This is the body of a window brush on a pole, with bristles below and a neck and water parts on top. Datum: centre of the bristle face, x along, z up.

- Tufts are stapled 8 mm deep in nine rows 8.3 mm apart, alternately 32 and 31 tufts at 8.7 mm pitch.
- The outer ring is 5 mm across and leans out 14 degrees; the last five at each end of its two long rows turn 30 degrees toward the corner. The rest are 4.5 mm and upright.
- The rows at y ±8.3 are empty within x ±100. No tufts at jets or screws.
- Jets with 6.08 mm shanks and 11 mm collars seat at z 13, at x ±65 and ±113, y -8.3.
- Two 4.8 mm thread-forming screws at x ±39, y 0 reach z -3 and together take 275 N.
- A rinse tube's near face lies at y -38.5.
- Wet, sunlit, as light as possible; 6,000 a year.

Polypropylene suits a light, wet part that must hold staples and screws, in a UV-stabilised grade. At 6,000 a year it is moulded.

A plan of 279 x 76 mm leaves about 2 mm of plastic outside the outer holes and clears the rinse tube by 0.5 mm. Cores along the pull form the upright holes. They cannot form the leaning ones, so those get upright pilots and are drilled afterwards, in eight directions.

The back is recessed 3 mm between 2.5 mm ribs, leaving 2 mm over the upright holes. Two channels use the empty rows and go down to a 2.5 mm floor. Both save mass and avoid thick plastic that would sink.

Full-height lands remain under the jet collars and round the screws. The jet seats are reamed to 6 mm, a 0.08 mm press. The screws reach past the bristle face, so 6 mm bosses stand there and close each 3.4 mm pilot with 2 mm of plastic.

The model, in CadQuery:

```python
"""Block."""

from math import atan2, copysign, degrees, dist, radians, tan
import cadquery as cq

DRAFT, PIN_DRAFT = 1, 0.55
BLOCK_L, BLOCK_W, BLOCK_H, BLOCK_R = 279, 76, 13, 4
STEP_IN, STEP_H = 3, 2  # the raised back
RECESS_W, RECESS_DEPTH, RIB = 63, 3, 2.5
RECESS_FROM, RECESS_TO = 58, 132.5
CHANNEL_L, CHANNEL_W, CHANNEL_DEPTH = 200, 8, 10.5  # cored from the back between the boar rows
SCREW_X, SCREW_D = 39, 4.8
PILOT_D = 3.4
PILOT_DEPTH = 17
BOSS_H = 6
TUFT_PITCH = 8.7
FRONT_TUFTS = 32
OUTER_LEAN = 14
OUTER_D = 5
FAN_TUFTS, FAN = 5, 30  # the last tufts of the long rows turn toward the corner, all at one angle
ROWS, ROW_PITCH, TUFT_DEPTH, CORE_D = 9, 8.3, 8, 2.8
INNER_D = 4.5
JET_XS, JET_Y = (65, 113), -ROW_PITCH
COLLAR_D = 11
JET_HOLE = 6
JETS = [(side * x, JET_Y) for side in (-1, 1) for x in JET_XS]
SCREWS = [(-SCREW_X, 0), (SCREW_X, 0)]


def tuft_holes(ring):
    """(x, y, heading) of the holes in a ring: 0 the outer nylon, 1 the second, 2 the three rows of boar"""
    holes = []
    for row in range(ROWS):
        count = FRONT_TUFTS - row % 2
        for k in range(count):
            x, y = (k - (count - 1) / 2) * TUFT_PITCH, (row - (ROWS - 1) / 2) * ROW_PITCH
            from_side, from_end = min(row, ROWS - 1 - row), min(k, count - 1 - k)
            fan = FAN * (from_end < FAN_TUFTS) if from_side == 0 else 90
            over_channel = abs(y) < 1.5 * ROW_PITCH and row % 2 and abs(x) < CHANNEL_L / 2
            if min(from_side, from_end, 2) == ring and not over_channel and all(dist((x, y), p) > OUTER_D for p in JETS + SCREWS):
                holes.append((x, y, copysign(90 - copysign(fan, x), y) % 360))
    return holes


def cones(points, z, bottom_r, top_r, height):
    """Upright cones standing at height z on the points"""
    cone = cq.Solid.makeCone(bottom_r, top_r, height)
    return (
        cq.Workplane("XY", origin=(0, 0, z))
        .pushPoints(points)
        .eachpoint(lambda loc: cone.moved(loc), useLocalCoordinates=True)
    )


def make_block_blank():
    """The block as moulded, except that the pilots for the leaning holes and the jet seats are not drawn: the finished holes swallow them.
    Holes and pilots are cored against sink, where a tufting machine would drill a solid foamed blank"""
    bay = RECESS_TO - RECESS_FROM
    base = cq.Sketch().rect(BLOCK_L, BLOCK_W).vertices().fillet(BLOCK_R).reset()
    step = cq.Sketch().rect(BLOCK_L - 2 * STEP_IN, BLOCK_W - 2 * STEP_IN).vertices().fillet(BLOCK_R).reset()
    block = cq.Workplane("XY").placeSketch(base).extrude(BLOCK_H - STEP_H, taper=DRAFT)
    block = block.union(
        cq.Workplane("XY", origin=(0, 0, BLOCK_H - STEP_H)).placeSketch(step).extrude(STEP_H, taper=10)
    )

    diagonal, angle = dist((0, 0), (bay, RECESS_W)), degrees(atan2(RECESS_W, bay))
    ribs = (
        cq.Sketch()
        .push([(RECESS_FROM + bay / 2, 0), (-RECESS_FROM - bay / 2, 0)])
        .rect(diagonal, RIB, angle=angle)
        .rect(diagonal, RIB, angle=-angle)
        .reset()
        .rect(2 * RECESS_FROM - RIB, RIB)  # along the middle, under the neck
        .push([(0, 0), *SCREWS])
        .rect(RIB, RECESS_W)
        .reset()
        .clean()
    )
    recesses = (
        cq.Sketch()
        .rect(2 * RECESS_TO, RECESS_W)
        .face(ribs, mode="s")
        .push([(RECESS_FROM - RIB / 2, 0), (-RECESS_FROM + RIB / 2, 0)])
        .rect(RIB, RECESS_W, mode="s")
        .reset()
        .clean()
        .vertices()
        .fillet(1)
        .reset()
    )
    back = cq.Workplane("XY", origin=(0, 0, BLOCK_H))
    block = block.cut(back.placeSketch(recesses).extrude(-RECESS_DEPTH, taper=DRAFT))
    block = block.union(cones(JETS, BLOCK_H - RECESS_DEPTH, COLLAR_D / 2 + 0.5, COLLAR_D / 2, RECESS_DEPTH))
    block = block.union(cones(SCREWS, BLOCK_H - RECESS_DEPTH, SCREW_D + 0.5, SCREW_D, RECESS_DEPTH))

    channels = (
        cq.Sketch()
        .push([(0, -ROW_PITCH), (0, ROW_PITCH)])
        .rect(CHANNEL_L, CHANNEL_W)
        .reset()
        .face(ribs, mode="s")
        .push(JETS)
        .rect(COLLAR_D, COLLAR_D, mode="s")
        .reset()
        .clean()
        .vertices()
        .fillet(1)
        .reset()
    )
    block = block.cut(back.placeSketch(channels).extrude(-CHANNEL_DEPTH, taper=DRAFT))

    # bosses among the tufts take the screws' tips
    block = block.union(cq.Workplane("XY").pushPoints(SCREWS).circle(SCREW_D).extrude(-BOSS_H, taper=DRAFT))
    block = block.cut(cones(SCREWS, BLOCK_H - PILOT_DEPTH, PILOT_D / 2 - 0.08, PILOT_D / 2 + 0.08, PILOT_DEPTH))

    # small cores where the rows leave the ends solid
    ends = [
        (side * (BLOCK_L / 2 - STEP_IN), (row - (ROWS // 2 - 1) / 2) * 2 * ROW_PITCH)
        for side in (-1, 1)
        for row in range(ROWS // 2)
    ]
    block = block.cut(cones(ends, 0, CORE_D / 2, CORE_D / 2 - 0.1, TUFT_DEPTH))
    inner = [(x, y) for x, y, _ in tuft_holes(1) + tuft_holes(2)]
    return block.cut(
        cones(inner, 0, INNER_D / 2, INNER_D / 2 - TUFT_DEPTH * tan(radians(PIN_DRAFT)), TUFT_DEPTH)
    )


# flat-bottomed holes at the tufts' lean
leaning = (
    cq.Workplane("XY")
    .cylinder(2 * TUFT_DEPTH, OUTER_D / 2)
    .rotate((0, 0, 0), (0, 1, 0), -OUTER_LEAN)
    .val()
)
outer = cq.Workplane("XY").newObject(
    [
        leaning.rotate(cq.Vector(0, 0, 0), cq.Vector(0, 0, 1), heading).translate(cq.Vector(x, y, 0))
        for x, y, heading in tuft_holes(0)
    ]
)
jet_holes = cq.Workplane("XY").pushPoints(JETS).circle(JET_HOLE / 2).extrude(BLOCK_H)

result = make_block_blank().cut(outer).cut(jet_holes)
```
